This part closes the bottom, front and back of the weatherproof box that holds an outdoor robot's electronics and 17 kg battery, between side walls 284 mm apart; 200 a year. From the robot's middle and the road, its underside is at z 80, front x 280, top edges z 398 (the front one x 146), and back x −263 at z 174, leaning 4° forward; drives 80 across lie at x ±190, z 133, and the 210×256 battery enters from below. It needs M5 threads below at (x, y) ±124, ±42/±126 and 166/212, ±60; in front at (y, z) ±128, 205/235 and 0/±101, 211/303, round a 184×74 hatch; behind at ±115, 196 and ±14, 146; and passages behind for M16 sockets (−32/±70/±112, 290), a 22 mm switch (0, 240) and leads (±58, 146), in front for 32 mm entries (±112, 348) and one M16 (0, 342).

The box must stay tight and carry many fittings, so I make floor, front and back from one sheet. It is 4 mm aluminium 5052-H32, laser-cut and folded five times at 5 mm inside radius. No seam then crosses the bottom, where water would stand; the outer welds run along the side walls and the top edges.

The floor's inside lies at z 84, 9 mm under the drives. The battery's opening is 212 × 258 mm, 1 mm clear all round. That leaves a strip of only 13 mm along each side, so the welded side walls have to carry the load past it.

Four millimetres of aluminium is a short thread for covers that come off often. The 26 M5 places are therefore 6.4 mm holes for clinched nuts. If a bump triples the battery's weight to 500 N, each of its eight screws takes 63 N.

The model, in build123d:

```python
"""Tub floor."""

import math
from build123d import *

SHELL_WALL = 3.2
SKIRT_Z = 174
DECK_Z = 416
TAIL_X = -316
TAIL_LEAN = 4
CONTROL_HOLE = 22.5
STAY_Y = 115
STAY_Z = 200
STAY_L = 50
ISOLATOR_Z = 240
TUB_Y, TUB_T, TUB_BEND = 146, 4, 5
FLOOR_Z, TUB_FRONT, TUB_TOP_FRONT = 80, 280, 146
TUB_CHIN, TUB_BROW_Z, TUB_HEEL_X, TUB_HEEL_Z = 40, 326, -236, 112
DECK_T = 6
RIM_PLATE_T = 5
DECK_GASKET_GAP = 4
LID_Z = 257
LID_W = 220
LID_H = 110
LID_LAND = 18
PANEL_X = 221
BULKHEAD_SOCKET, SOCKET_Z = (20, 12, 16, 14), 290  # collar, its height, thread and depth
GROMMET_HOLE = 32
LEAD_GROMMET = 10
BATTERY_L = 210
BATTERY_W = 256
BATTERY_PLAY = 1
BELLY_SCREW_X = 124
BELLY_SCREW_Y = (42, 126)
CLINCH_HOLE = {4: 5.4, 5: 6.4, 6: 8.7}
CHARGE_Z = 146
CHARGE_D = 45
CONTACT_Y = 58
CHARGE_SCREW_Y = 14
BUMPER_T = 3
BUMPER_SCREW_Y = 128
BUMPER_SCREW_Z = (205, 235)
GUARD_SCREW_X, GUARD_SCREW_Y = (166, 212), 60
HIGH = (Align.CENTER, Align.CENTER, Align.MAX)
SIDES = (1, -1)


def sin(degrees):
    return math.sin(math.radians(degrees))


def cos(degrees):
    return math.cos(math.radians(degrees))


def tan(degrees):
    return math.tan(math.radians(degrees))


DECK_UNDER = DECK_Z - SHELL_WALL - DECK_T
TUB_TOP = DECK_UNDER - DECK_GASKET_GAP - RIM_PLATE_T


def outline(corners, plane=Plane.XY):
    """A polygon; a corner's third number is its radius."""
    area = sum(a[0] * b[1] - a[1] * b[0] for a, b in zip(corners, [*corners[1:], corners[0]]))
    with BuildSketch(plane) as sketch:
        Polygon(*[c[:2] for c in (corners if area > 0 else corners[::-1])], align=None)
        for x, y, radius in (c for c in corners if len(c) > 2):
            fillet(sketch.vertices().sort_by_distance((x, y, 0))[0], radius)
    return sketch.sketch


def bent_section(line, thickness, radius):
    """The edge of a bent sheet in the XZ plane: the metal lies left of the line."""
    points = [Vector(*p) for p in line]
    ways = [(b - a).normalized() for a, b in zip(points, points[1:])]
    near, far = [], []
    for point, before, after in zip(points, [ways[0], *ways], [*ways, ways[-1]]):
        other = point + Vector(-before.Y - after.Y, before.X + after.X) * (thickness / (1 + before.dot(after)))
        turn = before.cross(after).Z
        near.append((point.X, point.Y, radius + thickness * (turn > 0))[: 3 if abs(turn) > 1e-6 else 2])
        far.append((other.X, other.Y, radius + thickness * (turn < 0))[: 3 if abs(turn) > 1e-6 else 2])
    return outline(near + far[::-1], Plane.XZ)


def plate(x0, x1, y0, y1, radius):
    return outline([(x0, y0, radius), (x1, y0, radius), (x1, y1, radius), (x0, y1, radius)])


def holes(places, diameter, depth):
    """Holes that go down the z of each place."""
    with Locations(*places):
        Cylinder(diameter / 2, depth, align=HIGH, mode=Mode.SUBTRACT)


def facing(at, turn, rise):
    """A place whose z points so many degrees round from +x, and so many above level; its x is level."""
    return Plane(at, x_dir=(-sin(turn), cos(turn), 0), z_dir=(cos(rise) * cos(turn), cos(rise) * sin(turn), sin(rise))).location


def down(places, by):
    return [place * Pos(0, 0, -by) for place in places]


def flipped(places):
    return [place * FLIP for place in places]


def each(frames, places):
    return [frame * place for frame in frames for place in places]


FLIP = Rot(180, 0, 0)


def on_tail(y, z):
    return facing((TAIL_X + (z - SKIRT_Z) * tan(TAIL_LEAN), y, z), 180, TAIL_LEAN)


STAY_SCREWS = [on_tail(side * STAY_Y, STAY_Z) for side in SIDES]


def tub_back(z):
    return TAIL_X + (SHELL_WALL + STAY_L) / cos(TAIL_LEAN) + (z - SKIRT_Z) * tan(TAIL_LEAN)


def on_tub_back(y, z):
    return facing((tub_back(z), y, z), 180, TAIL_LEAN)


def on_tub_slope(y, z):
    return facing((TUB_FRONT - (z - TUB_BROW_Z) * tan(SLOPE_LEAN), y, z), 0, SLOPE_LEAN)


SLOPE_LEAN = math.degrees(math.atan((TUB_FRONT - TUB_TOP_FRONT) / (TUB_TOP - TUB_BROW_Z)))
TUB_LINE = [(tub_back(TUB_TOP), TUB_TOP), (tub_back(TUB_HEEL_Z), TUB_HEEL_Z), (TUB_HEEL_X, FLOOR_Z), (TUB_FRONT - TUB_CHIN, FLOOR_Z), (TUB_FRONT, FLOOR_Z + TUB_CHIN), (TUB_FRONT, TUB_BROW_Z), (TUB_TOP_FRONT, TUB_TOP)]
BULKHEAD_X = BATTERY_L / 2 + BATTERY_PLAY
STAYS = down(STAY_SCREWS, SHELL_WALL + STAY_L)
GROMMETS = [on_tub_slope(side * 112, 348) for side in SIDES]
SIGNAL_SOCKETS = [on_tub_back(70, SOCKET_Z), on_tub_back(-70, SOCKET_Z), on_tub_slope(0, 342)]  # key switch, stop button, satellite antenna
POWER_SOCKET, ANTENNA_SOCKETS = on_tub_back(-32, SOCKET_Z), [on_tub_back(side * 112, SOCKET_Z) for side in SIDES]
TUB_SOCKETS = [*SIGNAL_SOCKETS, POWER_SOCKET, *ANTENNA_SOCKETS]
LID, PANEL = (facing((x, 0, LID_Z), 0, 0) for x in (TUB_FRONT, PANEL_X))
ISOLATOR, CHARGE_BLOCK = on_tub_back(0, ISOLATOR_Z), on_tub_back(0, CHARGE_Z)
CHARGE_SCREWS = [Pos(side * CHARGE_SCREW_Y, 0, 0) for side in SIDES]
CONTACTS = [Pos(side * CONTACT_Y, 0, CHARGE_D) for side in SIDES]
CHARGE_LEADS = down(each([CHARGE_BLOCK], CONTACTS), CHARGE_D)
BUMPER_SCREWS = [facing((TUB_FRONT + BUMPER_T, side * BUMPER_SCREW_Y, z), 0, 0) for side in SIDES for z in BUMPER_SCREW_Z]
LID_HOLES = [Pos(k * (LID_W - LID_LAND) / 2, side * (LID_H - LID_LAND) / 2) for k in (-1, 0, 1) for side in SIDES]
BAY_Y = BATTERY_W / 2 + BATTERY_PLAY
BELLY_HOLES = [Pos(end * BELLY_SCREW_X, side * y) for end in SIDES for side in SIDES for y in BELLY_SCREW_Y]
GUARD_HOLES = [Pos(x, side * GUARD_SCREW_Y) for x in GUARD_SCREW_X for side in SIDES]
UNDERSIDE = Pos(0, 0, FLOOR_Z)
TUB_NUT_HOLES = STAYS + each([CHARGE_BLOCK], CHARGE_SCREWS) + down(BUMPER_SCREWS, BUMPER_T) + each([LID], LID_HOLES) + each([UNDERSIDE], flipped(BELLY_HOLES + GUARD_HOLES))


def bay_outline(grow):
    return plate(-BULKHEAD_X - grow, BULKHEAD_X + grow, -BAY_Y - grow, BAY_Y + grow, 8 + grow)


def lid_outline(inset):
    return plate(inset - LID_W / 2, LID_W / 2 - inset, inset - LID_H / 2, LID_H / 2 - inset, 10)


with BuildPart() as floor:
    extrude(bent_section(TUB_LINE, TUB_T, TUB_BEND), TUB_Y - TUB_T, both=True)
    holes(GROMMETS, GROMMET_HOLE, TUB_T)
    holes([ISOLATOR], CONTROL_HOLE, TUB_T)
    holes(TUB_SOCKETS, BULKHEAD_SOCKET[2] + 0.5, TUB_T)
    holes(CHARGE_LEADS, LEAD_GROMMET, TUB_T)
    holes(TUB_NUT_HOLES, CLINCH_HOLE[5], TUB_T)
    extrude(LID * lid_outline(LID_LAND), -TUB_T, mode=Mode.SUBTRACT)
    extrude(UNDERSIDE * bay_outline(0), TUB_T, mode=Mode.SUBTRACT)

result = floor.part
```
